Four identical plates, used in pairs, carry a small robot's deck and clamp two gear motors between each pair. We need 8,000 a year, and any plate must fit any of the four places. Datum: middle of the top edge, on which the deck rests.
- Motor shafts: 72 mm to either side, 53 below, 33 above the floor. Each motor slopes up towards the middle at 55°.
- Along the motor from its shaft: a pip 4 across and 2 high at 11 mm; two M3 bolts, 17.5 apart, at 20.5; a lug 2.8 × 5, 2 high, at 32. The gearbox is 22.5 wide and ends 11.3 beyond the shaft.
- A 7.6 mm wheel hub turns where the shaft passes.
- Brackets, 9 wide and reaching 20.5 down, have 4.2 mm collars 29 to either side, 5.5 and 16 below the edge.
- Each wheel, 20 mm outboard, puts in 2.4 N upwards and 1.5 N sideways at the floor.
- Ground clearance at least 15 mm. Bumped often, wiped damp.

A flat, symmetrical arch with every hole cut through has no left or right hand, so one shape fills all four places. It is laser-cut from 3 mm acrylic, which a damp cloth doesn't harm.

The limbs are 24 mm wide, just covering the gearbox but not its small nose tab, and end 12 mm past the shaft with R4.5 corners. That leaves 18 mm to the floor. The beam is 25.5 mm deep, so it backs the whole bracket.

The holes follow the motor: 8.5 mm for the turning hub, 4.5 for the pip, 3.2 for the bolts and a 4.5 × 6.5 window for the lug. The brackets' collars get 4.4 mm holes. At the lug window, one plate taking a wheel's load alone would see (1.5 × 59 + 2.4 × 20) / (17.5 × 3² / 6) = 5 MPa.

Bumps are the real risk. The arch's other corners are therefore blunted to R1 and the window's to R0.5. The thinnest spot is 1.65 mm, outside each bolt hole.

The model, in build123d:

```python
"""Leg plate. An arch with a motor seat in each limb; the origin is the middle of its top edge."""

import math
from build123d import *

SHEET = 3
M3_CLOSE = 3.2  # where a bare head or nut bears on acrylic
WHEELBASE = 144
AXLE_DROP = 53  # from the leg plate's top edge
LEG_SLOPE = 55
LEG_W = 24
LEG_TIP = 12  # beyond the axle
LEG_TIP_R = 4.5
BEAM_H = 25.5
KNEE_R = 1  # blunts the arch's corners against cracks
SHAFT_HOLE = 8.5
PIP_HOLE = 4.5
LUG_WINDOW = (4.5, 6.5)
WINDOW_R = 0.5  # acrylic cracks from sharp inside corners
BRACKET_PITCH = 58
BRACKET_DROPS = (5.5, 16)  # side screws, from the deck's underside
PILOT_HOLE = 4.4  # takes a collar, under the screw's washer head
LUG_X = -32
PIP_X = -11
BOLT_X = -20.5
BOLT_PITCH = 17.5
BOLTS = [(BOLT_X, side * BOLT_PITCH / 2) for side in (-1, 1)]


def tan(degrees):
    return math.tan(math.radians(degrees))


def polar(length, degrees):
    return Vector(length, 0).rotate(Axis.Z, degrees)


axle = Vector(WHEELBASE / 2, -AXLE_DROP)
tip, across = axle + polar(LEG_TIP, -LEG_SLOPE), polar(LEG_W / 2, 90 - LEG_SLOPE)
toe, heel = tip + across, tip - across
shoulder = Vector(toe.X + toe.Y / tan(LEG_SLOPE), 0)
knee = Vector(heel.X + (heel.Y + BEAM_H) / tan(LEG_SLOPE), -BEAM_H)
seats = [Location(axle, -LEG_SLOPE), Location((-axle.X, axle.Y), 180 + LEG_SLOPE)]
with BuildPart() as plate:
    with BuildSketch() as arch:
        half = [knee, heel, toe, shoulder]
        Polygon(*[(p.X, p.Y) for p in half], *[(-p.X, p.Y) for p in reversed(half)], align=None)
        fillet(arch.vertices().filter_by(lambda v: v.Y < -BEAM_H - 1), LEG_TIP_R)
        fillet(arch.vertices().filter_by(lambda v: v.Y > -BEAM_H - 1), KNEE_R)
    extrude(amount=SHEET)
    with BuildSketch():
        with Locations(*seats):  # hole pattern of a TT gear motor
            Circle(SHAFT_HOLE / 2)
            with Locations((PIP_X, 0)):
                Circle(PIP_HOLE / 2)
            with Locations(*BOLTS):
                Circle(M3_CLOSE / 2)
            with Locations((LUG_X, 0)):
                RectangleRounded(*LUG_WINDOW, WINDOW_R)
        with Locations(*[(end * BRACKET_PITCH / 2, -drop) for end in (-1, 1) for drop in BRACKET_DROPS]):
            Circle(PILOT_HOLE / 2)
    extrude(amount=SHEET, mode=Mode.SUBTRACT)

result = plate.part
```
